The backbone of an electric gripper, 500 a year, fits a 100 x 70 mm room and carries, measured from the output axis with z up from the shell's seat: two 9 mm rails, 95 long, backs at z 4.5, y ±11.5, M4 at x ±10 and ±30; a 12 x 8 needle bearing from z 3.7; 2 mm gear pins at (-31.3, 3.7) and (-17, 9.8), the second under a 24.8 mm wheel at z 9.1 to 11.6; and 4 mm stop pins at (0, ±19). A gear plate closes it at z 15.5 (M3 at (-46, -20.5), (-46.4, 13), (18, -17.5), (18, 24); 3 mm dowels at (-45.5, 19.5), (19.7, -10.5)), the shell takes M3 at (±32, ±28), a panel M2.5 at x ±31, y -30.5, z 13, and the wrist plate M4 at (±44.5, ±29.5), z 32.5, with 6 mm sleeves on the front two. Finger strikes load each rail with two opposed forces of 270 N, 54 mm apart. The shell slides off downwards with its cable gland, which stands at y 15.5 on the right and reaches in to x 47.9; the gland's nut is 12.7 mm across corners.

Rails, bearing and gear pins must agree with one another, so one piece holds them all. It is milled from 6061-T6 plate in three set-ups: rail seats from below, gear room from above and the panel's threads from the front.

The gear floor lies at z 8.5, which leaves a 4 mm web over the rails. Countersunk screws pass down through it into the rails, and their heads stay clear of the wheels. Each seat is 9.15 wide: the rail is held against the inner wall, and the outer one stands 0.15 clear.

The needle bearing is pressed into an 11.98 bore. Its boss is only 13.8 across, because the 24.8 mm wheel turns 19.6 from the axis: 19.6 - 12.4 - 6.9 leaves 0.3 mm.

Four 10 mm posts rise past the gear plate to z 32.5, so the wrist plate carries the frame directly. The stop pins are pressed through 5.5 mm of metal.

CAD program (build123d, mm):

```python
"""Frame. The rails lie in its underside, the gears in its top. z = 0 is the face of the four pads that the shell is screwed to."""

import math
from build123d import *

SHELL_H = 46
SHELL_Z = 74
PANEL_Z = 103
SHELL_SCREWS = [(x, y) for x in (-32, 32) for y in (-28, 28)]
GLAND_Y = 15.5
TOP_Z = SHELL_Z + SHELL_H
FINGER_L = 71.3
FOOT_T = 4.7
FOOT_TOP = FINGER_L + FOOT_T
RAIL_L = 95
RAIL_W = 9
RAIL_Y = 11.5
GUIDE_H = 10
RAIL_HOLES = [(20 * k, 0) for k in (-1.5, -0.5, 0.5, 1.5)]
RAIL_SCREWS = [(x, y) for y in (RAIL_Y, -RAIL_Y) for x, _ in RAIL_HOLES]
SLIDER_T = 6
GUIDE_RELIEF = 0.15  # the rail is screwed against its seat's inner wall; the outer wall stands clear by this much
RAIL_SEAT_W, RAIL_SEAT_Y = RAIL_W + GUIDE_RELIEF, RAIL_Y + GUIDE_RELIEF / 2
RAIL_Z = FOOT_TOP + SLIDER_T + GUIDE_H
STOP_D = 4
STOP_Y = 19
STOPS = [(0, STOP_Y), (0, -STOP_Y)]
MODULE = 0.4
PINION_TEETH = 18
WHEEL_TEETH = (54, 60)
OUTPUT_TEETH = 80
PRESS, GLUE_GAP = 0.02, 0.02  # interference of pressed seats; play of bonded ones
GEAR_PIN_D = 2
GEAR_PIN_DEPTH = 3
WAY_2 = 150
WAY_1 = 203


def polar(radius, angle, start=(0, 0)):
    return (start[0] + radius * math.cos(math.radians(angle)), start[1] + radius * math.sin(math.radians(angle)))


AXIS_2 = polar(MODULE * (OUTPUT_TEETH + PINION_TEETH) / 2, WAY_2)
AXIS_1 = polar(MODULE * (WHEEL_TEETH[1] + PINION_TEETH) / 2, WAY_1, AXIS_2)
STAGE_AXES = [AXIS_1, AXIS_2]
FRAME_W, FRAME_D, FRAME_Z, BED_Z, FLOOR_Z, DECK_Z = 99, 69, 87.5, 90.5, 96, 103
POST_D, SLEEVE_D, SLEEVE_L, POST_THREAD, PAD_D = 10, 6, 4, 12, 7
POSTS = [(x * (FRAME_W - POST_D) / 2, y * (FRAME_D - POST_D) / 2) for x in (-1, 1) for y in (-1, 1)]
SLEEVES = [POSTS[0], POSTS[2]]  # on the two front posts, so that the body meets the top plate one way only
PANEL_Y, PANEL_SCREW_X, PANEL_SCREW_Z, PANEL_THREAD = -30.5, 31, 100.5, 6
FX, FY = FRAME_W / 2, FRAME_D / 2
FRAME_HALF = [(22.5, -24.5, 6.5), (27, PANEL_Y, 1), (38, PANEL_Y, 6.5), (42, -FY, 3), (FX, -FY, POST_D / 2), (FX, FY, POST_D / 2), (29, FY, 3), (24, 28.5, 6.5)]
FRAME_PLAN = FRAME_HALF + [(-x, y, radius) for x, y, radius in reversed(FRAME_HALF)]
STEP_PLAN = [(22.5, -22.5, 6.5), (60, -22.5, 0), (60, 45, 0), (22.5, 45, 0)]
GEAR_ROOM = [(-43.5, -22.3, 12), (17.5, -22.3, 16), (17.5, 26, 18), (-43.5, 26, 12)]
GLAND_WAY = [(x, GLAND_Y + y, 3.2) for x, y in ((RAIL_L / 2, -8.5), (58, -8.5), (58, 8.5), (RAIL_L / 2, 8.5))]  # the shell slides off with its gland and cable
NEEDLE_D = 12
NEEDLE_W = 8
NEEDLE_Z = 91.2
NEEDLE_LIP_D = 9
NEEDLE_BOSS_D = 13.8
NEEDLE_SEAT, NEEDLE_TOP = NEEDLE_D - 0.02, NEEDLE_Z + NEEDLE_W  # R6
DECK_SCREWS, DECK_DOWELS = [(-46, -20.5), (-46.4, 13), (18, -17.5), (18, 24)], [(-45.5, 19.5), (19.7, -10.5)]
DECK_THREAD, DECK_DOWEL_DEPTH, SHELL_THREAD = 6, 5, 7
LEAD_IN = 0.3
PANEL_HOLES = [(x, PANEL_SCREW_Z - PANEL_Z) for x in (-PANEL_SCREW_X, PANEL_SCREW_X)]
PITCH = {2: 0.4, 2.5: 0.45, 3: 0.5, 4: 0.7, 6: 1}
CLEAR = {2: 2.4, 2.5: 2.9, 3: 3.4, 4: 4.5, 6: 6.6}
SINK = {2.5: 5.6, 3: 6.72, 4: 8.96}
UP, DOWN = (Align.CENTER, Align.CENTER, Align.MIN), (Align.CENTER, Align.CENTER, Align.MAX)


def plan(corners):
    """A face from corners (x, y, radius)."""
    face = Face(Wire.make_polygon([(x, y) for x, y, _ in corners]))
    for x, y, radius in corners:
        if radius:
            face = face.fillet_2d(radius, [face.vertices().sort_by_distance((x, y, 0))[0]])
    return face if face.normal_at().Z > 0 else -face


def faces_at(points, z, below=False):
    """Locations on a face that looks up, or on one that looks down."""
    return Locations(*[Pos(x, y, z) * Rot(180 * below, 0, 0) for x, y in points])


def bore(d, depth, lead_in=0.0):
    Cylinder(d / 2, depth, align=DOWN, mode=Mode.SUBTRACT)
    if lead_in:
        Cone(d / 2, d / 2 + lead_in, lead_in, align=DOWN, mode=Mode.SUBTRACT)


def tapped(d, depth):
    bore(d, depth)
    bore(d - PITCH[d], depth + 3 * PITCH[d])


def reamed(d, depth):
    bore(d, depth, 0.2)
    bore(round(d - 0.2, 1), depth + 0.6)


def countersunk(d, depth):
    bore(CLEAR[d], depth, (SINK[d] - CLEAR[d]) / 2)


bed, floor, deck, top = BED_Z - FRAME_Z, FLOOR_Z - FRAME_Z, DECK_Z - FRAME_Z, TOP_Z - FRAME_Z
with BuildPart() as frame:
    extrude(Pos(0, 0, bed) * plan(FRAME_PLAN), deck - bed)
    for room in (STEP_PLAN, GEAR_ROOM):
        extrude(Pos(0, 0, floor) * plan(room), deck, mode=Mode.SUBTRACT)
    with faces_at(POSTS, bed):
        Cylinder(POST_D / 2, top - bed, align=UP)
    with faces_at([(0, 0)], floor):
        Cylinder(NEEDLE_BOSS_D / 2, NEEDLE_TOP - FLOOR_Z, align=UP)
    with BuildSketch():
        with Locations(*SHELL_SCREWS):
            Circle(PAD_D / 2)
        add(plan(FRAME_PLAN), mode=Mode.INTERSECT)
    extrude(amount=bed)
    with Locations((0, RAIL_SEAT_Y), (0, -RAIL_SEAT_Y)):
        Box(FRAME_W, RAIL_SEAT_W, RAIL_Z - FRAME_Z, align=UP, mode=Mode.SUBTRACT)
    extrude(plan(GLAND_WAY), deck, mode=Mode.SUBTRACT)
    with faces_at([(0, 0)], NEEDLE_TOP - FRAME_Z):
        bore(NEEDLE_LIP_D, deck)
        bore(NEEDLE_SEAT, NEEDLE_W, LEAD_IN)
    with faces_at(RAIL_SCREWS, floor):
        countersunk(4, floor)
    with faces_at(STAGE_AXES, floor):
        bore(GEAR_PIN_D + GLUE_GAP, GEAR_PIN_DEPTH, 0.2)
        bore(GEAR_PIN_D - 0.2, floor)
    with faces_at(STOPS, floor):
        bore(STOP_D - PRESS, floor, 0.2)
    with faces_at(DECK_SCREWS, deck):
        tapped(3, DECK_THREAD)
    with faces_at(DECK_DOWELS, deck):
        reamed(3 - PRESS, DECK_DOWEL_DEPTH)
    with faces_at(POSTS, top):
        tapped(4, POST_THREAD)
    with faces_at(SLEEVES, top):
        bore(SLEEVE_D + GLUE_GAP, SLEEVE_L / 2, LEAD_IN)
    with faces_at(SHELL_SCREWS, 0, below=True):
        tapped(3, SHELL_THREAD)
    with Locations(*[Pos(x, PANEL_Y, PANEL_SCREW_Z - FRAME_Z) * Rot(90, 0, 0) for x, _ in PANEL_HOLES]):
        tapped(2.5, PANEL_THREAD)

result = frame.part
```
